The robot's vacuum gripper has to stand off from the wrist. A flange above and a foot below are ready; the column between them is yours.

Zero is the centre of the robot's wrist. The column's upper end lies 154 mm below it, and places on the column are measured down from that end. Flange and foot each have a recess of 70 mm, 3 mm deep, and six clearance holes for M6 on 48 mm. The recess floors lie 116 mm apart. The screws reach up to 9 mm past the floors.

Two things are carried on the side. A vacuum switch, with a foot 14 mm wide and 30 mm high, sits 60 mm down. A conduit clip, with a foot 14 mm wide and 20 mm high, sits 90 mm down and 60° round from the switch, anticlockwise seen from above. Both stand in line with screw holes of the flange and the foot. Each has one M4 screw and must not rock.

In a hard stop the gripper and sheet tip the column with 160 N m. It must weigh little, since it counts as payload; 1.2 kg is the limit. 300 a year.

Welding flanges onto a thin tube would mean machining it again afterwards. A thick tube of 6061, turned from bar, takes the end screws straight into its wall.

It is 69.9 mm outside and 34 mm inside. That leaves 4 mm of metal inside the M6 threads and 8 mm outside them. The threads are 12 mm deep, for screws that reach up to 9 mm. The column weighs 0.90 kg. Strength is ample: 160 N m on a section modulus of 31,700 mm³ is 5 MPa.

The outside diameter is 0.1 mm under the recesses, so both ends centre by themselves and stand square on their faces.

For switch and clip I mill two flats, each 34 mm from the axis. That shallow cut gives a flat 16 mm wide, enough for both 14 mm feet, and with one M4 screw the flat keeps each from rocking. The threads, 8 and 9 mm deep, end inside the wall.

CAD program (FreeCAD, mm):

```python
"""Spacer tube. Its upper end lies at z = -154 and its lower end at z = -270; z = 0 is the centre of the robot's wrist."""

import math
import FreeCAD as App
import Part
from FreeCAD import Vector

FLANGE_DROP = 145
X, Z = Vector(1, 0, 0), Vector(0, 0, 1)
PITCH = {4: 0.7, 6: 1}
LEAD_IN = 0.5
WIDE_PLAY = 0.1


def polar(r, degrees):
    return r * math.cos(math.radians(degrees)), r * math.sin(math.radians(degrees))


def bolt_circle(z, pcd, count):
    return [Vector(*polar(pcd / 2, 360 * k / count), z) for k in range(count)]


def tapped(at, way, m, depth):
    """Blind threads with their mouths at these points; way: out of the metal. A blind thread is drilled three pitches deeper."""
    drills = []
    for p in at:
        thread = Part.makeCylinder(m / 2, depth, p, way * -1)
        core = Part.makeCylinder((m - PITCH[m]) / 2, 3 * PITCH[m], p - way * depth, way * -1)
        drills.append(thread.fuse(core))
    return drills


def pocket(floor, way, w, h, depth):
    """A milled flat, w across and h along the tube, from the floor along way."""
    cutter = Part.makeBox(depth, w, h, Vector(0, -w / 2, -h / 2))
    cutter.Placement = App.Placement(floor, App.Rotation(X, way))
    return cutter


SPACER_FLANGE = (122, 12)
SPACER_OD = 70
SPACER_ID = 34
SPACER_END = -270
SPACER_PCD = 48
SPACER_SEAT = 3
CLIP_WAY = Vector(*polar(1, 60), 0)
CLIP_AT = CLIP_WAY * (SPACER_OD / 2 - 1) + Z * -244
SWITCH_AT = Vector(SPACER_OD / 2 - 1, 0, -214)
SPACER_UNDER = -FLANGE_DROP - SPACER_FLANGE[1]
SPACER_TOP = SPACER_UNDER + SPACER_SEAT
SPACER_TUBE_R = (SPACER_OD - WIDE_PLAY) / 2

# The tube, with its square outside corners chamfered
length = SPACER_TOP - SPACER_END
foot = Vector(0, 0, SPACER_END)
blank = Part.makeCylinder(SPACER_TUBE_R, length, foot).cut(Part.makeCylinder(SPACER_ID / 2, length, foot))
blank = blank.makeChamfer(LEAD_IN, [e for e in blank.Edges if isinstance(e.Curve, Part.Circle)])

cuts = [
    pocket(CLIP_AT, CLIP_WAY, 30, 26, 2),  # clip flat
    pocket(SWITCH_AT, X, 30, 40, 2),  # switch flat
]
holes = (
    tapped(bolt_circle(SPACER_TOP, SPACER_PCD, 6), Z, 6, 12)  # top
    + tapped(bolt_circle(SPACER_END, SPACER_PCD, 6), Z * -1, 6, 12)  # foot
    + tapped([CLIP_AT], CLIP_WAY, 4, 9)  # clip
    + tapped([SWITCH_AT], X, 4, 8)  # switch
)

piece = blank
for cutter in cuts + holes:
    piece = piece.cut(cutter)

result = piece.removeSplitter()
Part.show(result)
```
